Design the plate between a laser scanner and the yoke that tips it. Two are made a year, without dedicated tooling.

Datum: the scanner's centre; x along the tipping axis, y to the rear.
- Above: the scanner, 60 x 60 mm and 0.21 kg, standing flat. It has M3 threads 6 mm deep at x and y = ±20, screwed from below.
- Below: the yoke's web, 1.9 mm thick, with M3 clearance holes at x = ±13, y = 0 and 8. These screws come from above, under the scanner, with their nuts beneath the web.
- When the scanner looks fully up, a servo lug with its screws rises into the plate's space. Keep x = -12 to -2 clear from y = 19 to the rear.
- It tips 45 degrees each way at up to 350 degrees/s.

The scanner must stand flat over the yoke's screws, so their heads have to be sunk. That sets the thickness. An M3 countersink 6.72 mm wide over a 3.4 mm hole is 1.66 mm deep. In 1.9 mm sheet it would leave almost a knife edge; in 3.04 mm it leaves 1.4 mm of straight hole. The 2 N load asks for nothing more.

The plate is flat 5052-H32, laser-cut to 80 x 62 mm, which reaches past the scanner's base on every side. The yoke's holes are drilled and countersunk afterwards. An 8 mm screw from below reaches 5 mm into the scanner's 6 mm threads.

For the servo's lug I cut a window from x = -13 to 1, starting at y = 15 and open to the rear edge. Its inner corners are rounded to 2 mm. It stays clear of the scanner's rear screw and of the nearest countersink.

Each side edge has a notch 8 mm deep and 2.2 wide.

The model, in CadQuery:

```python
"""Scanner plate."""

import cadquery as cq

M3_CLEAR = 3.4
M3_SINK = 6.72  # head of ISO 10642
YOKE_SCREWS = [(x, y) for x in (-4, 4) for y in (-13, 13)]
SCANNER_AHEAD = 4
PLATE_SCREWS = [(y, x + SCANNER_AHEAD) for x, y in YOKE_SCREWS]  # sunk under the scanner
SCANNER_SCREWS = [(x, y) for x in (-20, 20) for y in (-20, 20)]  # the scanner's four M3 holes
SCANNER_PLATE_W, SCANNER_PLATE_L, SCANNER_PLATE_T, SCANNER_NOTCH = 80, 62, 3.04, (8, 2.2)
EAR_WINDOW_AT, EAR_WINDOW = (-6, 25), (14, 20)  # open to the back edge; it takes the servo's ear when the scanner looks fully up

ear_window = (
    cq.Workplane("XY")
    .box(*EAR_WINDOW, SCANNER_PLATE_T, centered=(True, True, False))
    .edges("|Z")
    .fillet(2)
    .translate((*EAR_WINDOW_AT, 0))
)

plate = (
    cq.Workplane("XY")
    .box(SCANNER_PLATE_W, SCANNER_PLATE_L, SCANNER_PLATE_T, centered=(True, True, False))
    .edges("|Z")
    .fillet(1)
    .cut(ear_window)
    .faces(">Z")
    .workplane(origin=(0, 0, 0))
    .pushPoints([(-SCANNER_PLATE_W / 2, 0), (SCANNER_PLATE_W / 2, 0)])
    .slot2D(2 * SCANNER_NOTCH[0], SCANNER_NOTCH[1])
    .cutThruAll()
    .pushPoints(SCANNER_SCREWS)
    .hole(M3_CLEAR)
    .pushPoints(PLATE_SCREWS)
    .cskHole(M3_CLEAR, M3_SINK, 90)
)

result = plate
```
